We need the plate that carries a 0.78 kg motor over a vertical shaft and guides a sliding sensor carrier under it. Datum: motor axis x = y = 0.

- Motor, on top: pilot 29.96 mm, foot 50 mm, four M4 threads on 41 from 45°. Peak torque 14 N m.
- Below: a 40 mm coupling ends 1.5 mm under the plate.
- Two supports: M4 screws at (21, ±33.5), 4 mm dowels at (13.5, ±33.5).
- Carrier: clamped from above by M4 screws at (40.5, ±33.5). It slides 2.75 mm each way along x on 5 mm pins at (51, ±26) and (103, ±26). Its 18.5 mm round nut at (78.5, 0) stands 2 mm above the carrier's top and is tightened from above with a pin spanner.

The assembly passes an opening that limits the plate to x −120 to 120 and y ±42. It works in air, 120 a year.

The plate joins a motor, two supports and a slide, and its load is mostly torque in its own plane. 6061 plate, 5 mm thick, is enough. Everything but the pilot bore's lead-in is milled from below in one set-up, so pilot, dowel holes and slots keep their positions; then the top is faced and the bore's 0.3 mm lead-in is chamfered from there.

The coupling's rim runs 1.5 mm below the motor screws, so their heads must not stand out. M4 countersunk heads need about 2.2 mm of the 5.

The motor's pilot fits a 30 mm bore. The dowel holes are 4.02 mm, so the plate lifts off and returns to the same place.

Four slots, 12.5 x 5.1 mm, guide the carrier's pins and give more travel than it uses. A 44 mm opening at x 77 clears the nut and admits the spanner.

The outline is 136 x 82 mm with its corners cut by 12.5 mm. It stays 1 mm inside the width limit on each side.

CAD program (build123d, mm):

```python
"""Raised plate."""

import math
from build123d import *

CLEAR = {2: 2.4, 2.5: 2.9, 3: 3.4, 4: 4.5, 5: 5.5}
SINK = 2.24  # ISO 10642 head, in thread diameters
LEAD = 0.3  # lead-in chamfer
DOWEL, DOWEL_FIT = 4, 0.02  # a dowel's holes are reamed this much under where it is pressed, and over where it slips
EASY = DOWEL + DOWEL_FIT


def ring_of(d, count, start=0):
    return [(d / 2 * math.cos(math.radians(start + 360 * k / count)), d / 2 * math.sin(math.radians(start + 360 * k / count))) for k in range(count)]


def corners(x, y, at=(0, 0)):
    return [(at[0] + i * x, at[1] + j * y) for i in (-1, 1) for j in (-1, 1)]


ACT_PILOT = 30
ACT_PCD = 41
DECK_T = 5
DECK_X = (-25.5, 110.5)
DECK_W = 82
DECK_CUT = 12.5
STATION_X, STATION_D, SLOT_L, SLOT_W, SLOT_ROW = 77, 44, 12.5, 5.1, 26
GUIDE_PINS = corners(SLOT_ROW, SLOT_ROW, (STATION_X, 0))
CHEEK_Y = 33.5
DECK_BOLT_X = 21
DECK_PIN_X = 13.5
CLAMP_X = 40.5


def outline(profile):
    """The (r, z) corners of a turned section from its (diameter, z) or (diameter, z, chamfer) corners."""
    points = []
    for k, (d, z, *c) in enumerate(profile):
        for e, w, *_ in (profile[k - 1], profile[(k + 1) % len(profile)]) if c else ():
            run = math.hypot((e - d) / 2, w - z)
            points.append((d / 2 + (e - d) / 2 * c[0] / run, z + (w - z) * c[0] / run))
        points += [] if c else [(d / 2, z)]
    return points


def section(profile):
    with BuildSketch(Plane.XZ) as sketch:
        Polygon(*outline(profile), align=None)
    return sketch.sketch


def turned(profile):
    with BuildPart() as part:
        revolve(section(profile), Axis.Z)
    return part.part


class PilotHole(BasePartObject):
    def __init__(self, d, deep):
        super().__init__(turned([(0, 0), (d + 2 * LEAD, 0), (d, -LEAD), (d, -deep), (0, -deep)]), mode=Mode.SUBTRACT)


def from_below(points, z):
    return [Location((x, y, z), (180, 0, 0)) for x, y in points]


def cut_corners(x0, x1, width, left, right):
    half = width / 2
    points = [(x0 + left, -half), (x1 - right, -half), (x1, right - half), (x1, half - right), (x1 - right, half), (x0 + left, half)]
    return points + ([(x0, half - left), (x0, left - half)] if left else [])


def pair(x):
    return [(x, -CHEEK_Y), (x, CHEEK_Y)]


DECK = cut_corners(*DECK_X, DECK_W, DECK_CUT, DECK_CUT)
TALL_BOLTS = ring_of(ACT_PCD, 4, 45)

with BuildPart() as plate:
    with BuildSketch():
        Polygon(*DECK, align=None)
        with Locations((STATION_X, 0)):
            Circle(STATION_D / 2, mode=Mode.SUBTRACT)
        with Locations(*GUIDE_PINS):
            SlotOverall(SLOT_L, SLOT_W, mode=Mode.SUBTRACT)
    extrude(amount=DECK_T)
    with Locations((0, 0, DECK_T)):
        PilotHole(ACT_PILOT, DECK_T)
    with Locations(*pair(DECK_BOLT_X), *pair(CLAMP_X)):
        Hole(CLEAR[4] / 2)
    with Locations(*pair(DECK_PIN_X)):
        Hole(EASY / 2)
    with Locations(*from_below(TALL_BOLTS, 0)):
        CounterSinkHole(CLEAR[4] / 2, SINK * 4 / 2, counter_sink_angle=90)

result = plate.part
```
